- The lower spring of a prosthetic foot takes heel strike and rolls the wearer on to the toes.
- Datum: floor, x = 0 below the ankle axis, x forward.
- Above it, a keel: a rubber pad bears on it from x = 62 (13.8 mm up) to x = 78 (11.2 mm up). The toes are joined by a plane that starts at x = 138, 6.6 mm up, and rises 5.5° to x = 179. Glue is allowed only beyond x = 150.
- Carbon bands, 6 mm wide, are wound round both plates at x = 135 to 141.
- Two hex keys, 4 and 5 mm, must reach the keel's bolts from below, on the centre line behind x = 10.
- The keel's toes are split by a slot 3 mm wide, 7 mm at the toes. Beyond x = 151.5 it opens on the big toe's side (+y) into a sandal gap, 14.8 mm wide from y = −3.5 to 11.3.
- Load: 1,471 N on the heel at x = −25.
- Room: x from −45 to 190, 65 mm wide. Wet, −20 to 60 °C.
- 1,500 a year.

The heel is a cantilever from its bearing on the pad, with the load 87 mm out, so thickness follows the moment: about 3.4 mm at the heel's end, 4.8 mm at x = 8 and 5.9 mm at the pad. The plate is milled from phenolic laminate, underside first.

An 8 mm slot divides the heel and lets both keys through. It narrows to 3 mm and stops at x = 37. The toe slot starts at x = 60, which leaves a bridge of 23 mm that ties both halves together. Beyond x = 151 the toe face is recessed 0.1 mm for the glue, so the plates touch on the land behind it. At the bands the sides are parallel and the lower edges have a 2 mm radius for the tow.

At the pad the load makes 128 N m on a section modulus of 258 mm³, or about 500 MPa. Phenolic breaks at 100 to 150 MPa, so this plate is for fit only, and the one that is walked on must be carbon and epoxy.

The model, in CadQuery:

```python
"""Sole plate."""

from math import cos, radians, sin, tan
import cadquery as cq

PIVOT_Z = 48.5
SLOPE = 9  # of the keel's underside over the pad, in degrees
BASE_DROP = 13.6
KEEL_T = 9.5
LAND_START, BOND_ANGLE = (138, 6.6), 5.5  # keel and sole plate meet at the toes, on a land that is waxed and takes no glue
BOND_X, BOND_LINE, BOND_RAMP = 150, 0.1, 1  # the glue lies in a recess of the sole plate, from here to the tips
HEEL_X, HEEL_HALF, HEEL_R, HEEL_INNER_R = -37, 23.7, 17, 1.5
HEEL_TOP = [(HEEL_X, 3.8), (-24, 3.5), (-10, 5.4), (8, 11), (24, 14.5), (40, 15.6)]
SOLE_TOP = [(95, 8.3), (110, 6.3), (124, 5.5)]
SOLE_UNDER = [(HEEL_X, 0.4), (-25, 0.05), (-10, 1.7), (8, 6.2), (24, 9.2), (39, 10), (56, 8.8), (71, 6.1), (86, 3), (101, 1.1),
              (116, 0.4), (130, 1.1), (150, 3.1), (182, 8.8)]
ARCH = (62, 78)  # where the sole plate bears on the pad
SLOT_W, HEEL_SLOT_W, HEEL_SLOT_TAPER = 3, 8, (8, 15)  # the keys for both keel bolts pass through the heel's slot
TOE_SLOT_W, TOE_SLOT_FLARE = 7, (116, 127)
SOLE_BRIDGE = (37, 60)
BALL_X, BALL_HALF, TOE_BREAK_X, TOE_X, TOE_R = 122, 28.2, 136, 179, 4
OUTER_TOE_Y, BIG_TOE_Y, SANDAL_X, SANDAL_R = -11.2, (11.3, 21.5), 151.5, 5.5
PAD_T = 1.5
WRAP_X = 135
WRAP_W = 6
WRAP_Y, WRAP_R, WRAP_ROOM, WRAP_RUN_OUT_R = (3.9, 25.8), 2, 0.5, 3


def polar(radius, angle):
    return radius * cos(radians(angle)), radius * sin(radians(angle))


KEEL_UNDER_W = -BASE_DROP - KEEL_T


def rounded_outline(corners):
    """A polygon (x, y, radius) with its corners rounded."""
    points = [c[:2] for c in corners]
    sketch = cq.Sketch().polygon([*points, points[0]])
    for x, y, radius in corners:
        sketch = sketch.reset().vertices(cq.selectors.NearestToPointSelector((x, y, 0))).fillet(radius)
    return sketch.reset()


def on_bond(x, under=0.0):
    """A point on the flat underside of the keel's toes, or so far under it."""
    return x, LAND_START[1] + (x - LAND_START[0]) * tan(radians(BOND_ANGLE)) - under


BOND_END = TOE_X + 3
BLANK_HALF = BALL_HALF + 10
WRAP_SEAT = (WRAP_X - WRAP_ROOM, WRAP_X + WRAP_W + WRAP_ROOM)


def sole_side():
    """The side view of the sole plate, over the full width of the blank."""
    arch = [(x, PIVOT_Z + (KEEL_UNDER_W - PAD_T) / cos(radians(SLOPE)) - x * tan(radians(SLOPE))) for x in ARCH]
    return (
        cq.Workplane("XZ", origin=(0, BLANK_HALF, 0))
        .spline([*HEEL_TOP, arch[0]], tangents=[polar(1, -4), polar(1, -SLOPE)])
        .lineTo(*arch[1])
        .spline([arch[1], *SOLE_TOP, LAND_START], tangents=[polar(1, -SLOPE), polar(1, BOND_ANGLE)])
        .lineTo(*on_bond(BOND_X))
        .lineTo(*on_bond(BOND_X + BOND_RAMP, BOND_LINE))
        .lineTo(*on_bond(BOND_END, BOND_LINE))
        .lineTo(*SOLE_UNDER[-1])
        .spline(SOLE_UNDER)
        .moveTo(*SOLE_UNDER[0])
        .lineTo(*HEEL_TOP[0])
        .wire()
        .extrude(2 * BLANK_HALF)
    )


def toe_corners(side):
    """The corners of a toe from its outer edge round to the slot: side 1 has the sandal gap."""
    edge, slot = side * BALL_HALF, side * TOE_SLOT_W / 2
    if side < 0:
        return [(TOE_BREAK_X, edge, 25), (TOE_X, OUTER_TOE_Y, TOE_R), (TOE_X, slot, TOE_R)]
    inner, outer = BIG_TOE_Y
    return [(TOE_BREAK_X, edge, 25), (TOE_X, outer, TOE_R), (TOE_X, inner, TOE_R),
            (SANDAL_X, inner, SANDAL_R), (SANDAL_X, slot, 2)]


def forefoot(slot_start):
    """Both toes and the slot between them, from one side of the ball to the other."""
    slot = [(slot_start, SLOT_W / 2, SLOT_W / 2 - 0.01), (TOE_SLOT_FLARE[0], SLOT_W / 2, 20), (TOE_SLOT_FLARE[1], TOE_SLOT_W / 2, 10)]
    return [(BALL_X, -BALL_HALF, 60), *toe_corners(-1), *[(x, -y, r) for x, y, r in slot[::-1]], *slot, *toe_corners(1)[::-1], (BALL_X, BALL_HALF, 60)]


def sole_plan():
    wide, slot, (start, end) = HEEL_SLOT_W / 2, SLOT_W / 2, HEEL_SLOT_TAPER
    heel = [(ARCH[0], HEEL_HALF, 100), (HEEL_X + 0.1, HEEL_HALF, HEEL_R), (HEEL_X + 0.1, wide, HEEL_INNER_R), (start, wide, 8), (end, slot, 8), (SOLE_BRIDGE[0], slot, slot - 0.01)]
    return rounded_outline([*forefoot(SOLE_BRIDGE[1]), *heel, *[(x, -y, r) for x, y, r in heel[::-1]]])


def wrap_windows(start, end):
    """One window between the toes and one outside each; what stands between them are the seats of the wraps."""
    length, outer = end - start + 2 * WRAP_RUN_OUT_R, WRAP_Y[1] + WRAP_Y[0]
    return (
        cq.Workplane("XY", origin=(0, 0, -30))
        .pushPoints([((start + end) / 2, y) for y in (-outer, 0, outer)])
        .rect(length, 2 * WRAP_Y[0])
        .extrude(60)
        .edges("|Z")
        .fillet(WRAP_RUN_OUT_R)
    )


def plate_blank(side, windows):
    """A plate before its outline is cut. The edges of the windows are rounded on its underside."""
    blank = side.cut(windows)
    skin = next(face for face in blank.faces().vals() if face.innerWires() and face.normalAt().z < 0)
    return blank.newObject([edge for wire in skin.innerWires() for edge in wire.Edges()]).fillet(WRAP_R)


outline = cq.Workplane("XY", origin=(0, 0, -30)).placeSketch(sole_plan()).extrude(60)

result = plate_blank(sole_side(), wrap_windows(*WRAP_SEAT)).intersect(outline)
```
